Design the roller that pushes solder wire, 0.6 to 1.2 mm thick, and draws it back. It goes straight on a stepper motor's shaft.

Heights count from the motor's face. The shaft is 5 mm, ends at 24, and has a 0.5 mm deep flat from 9 upward. A 22 mm boss round it is 2 high. The wire runs past at height 9.5, and its near side, when pressed, is 6 mm from the shaft's axis. A ball bearing at heights 8 to 13 presses it on with 6 to 29 N. Wire guides come within 7.4 mm of the axis on both sides.

The motor gives 0.13 N m at work and 0.26 holding, for wire at up to 24 mm/s. The roller must grip without slipping on the shaft, and come off for replacement. One per machine, 200 a year.

The wire's place gives the diameter: 12 mm, which also clears the guides by over 1 mm. At a 6 mm radius, 0.13 N m can push with up to 22 N, as long as the knurl grips.

Solder is soft but the roller runs on it all day, so it is 16MnCr5, knurled and then case-hardened where it bites. It is turned, reamed and knurled in one chucking, which keeps the knurl true to the bore. The bore is reamed 5.07, because it may close a little in hardening.

The roller is 18 mm long and sits from height 4 to 22, clear of the boss. The knurl covers 2 to 9 mm of its length, centred on the wire. An M3 set screw at 14 mm lands on the shaft's flat, above the knurl, with about 3.5 mm of wall for its thread. Loosen it and the roller lifts off.

CAD program (build123d, mm):

```python
"""Drive roller. Knurled and case-hardened where it bites the wire; its set screw bears on the shaft's flat.

Origin: on the axis, in the roller's lower end, which sits 4 mm above the motor's face.
"""

from build123d import *

X, Y, Z = Vector(1, 0, 0), Vector(0, 1, 0), Vector(0, 0, 1)
CUT = Mode.SUBTRACT
LEAD_IN = 0.4  # chamfer of the outer edge at both ends
ROLLER_D = 12
ROLLER_L = 18
ROLLER_SCREW = 14
ROLLER_BORE = 5.07


def facing(origin, axis, across=None):
    axis = Vector(axis).normalized()
    across = Vector(across) if across else (Y if abs(axis.X) > 0.9 else X)
    return Plane(Vector(origin), (across - axis * across.dot(axis)).normalized(), axis)


def rod(d, start, axis, length, mode=Mode.ADD):
    with Locations(facing(start, axis)):
        Cylinder(d / 2, length, align=(Align.CENTER, Align.CENTER, Align.MIN), mode=mode)


def turned(profile, start=(0, 0, 0), axis=Z, mode=Mode.ADD):
    """Revolves a closed profile of (diameter, length along the axis) points."""
    plane = facing(start, axis)
    section = Face(Wire.make_polygon([plane.from_local_coords((d / 2, 0, z)) for d, z in profile]))
    revolve(section, Axis(plane.origin, plane.z_dir), mode=mode)


ROLLER_PROFILE = [(ROLLER_D - 2 * LEAD_IN, 0), (ROLLER_D, LEAD_IN), (ROLLER_D, ROLLER_L - LEAD_IN), (ROLLER_D - 2 * LEAD_IN, ROLLER_L)]

with BuildPart() as roller:
    turned([(ROLLER_BORE, 0), *ROLLER_PROFILE, (ROLLER_BORE, ROLLER_L)])
    rod(3, (0, 0, ROLLER_SCREW), Y, ROLLER_D, CUT)

result = roller.part
```
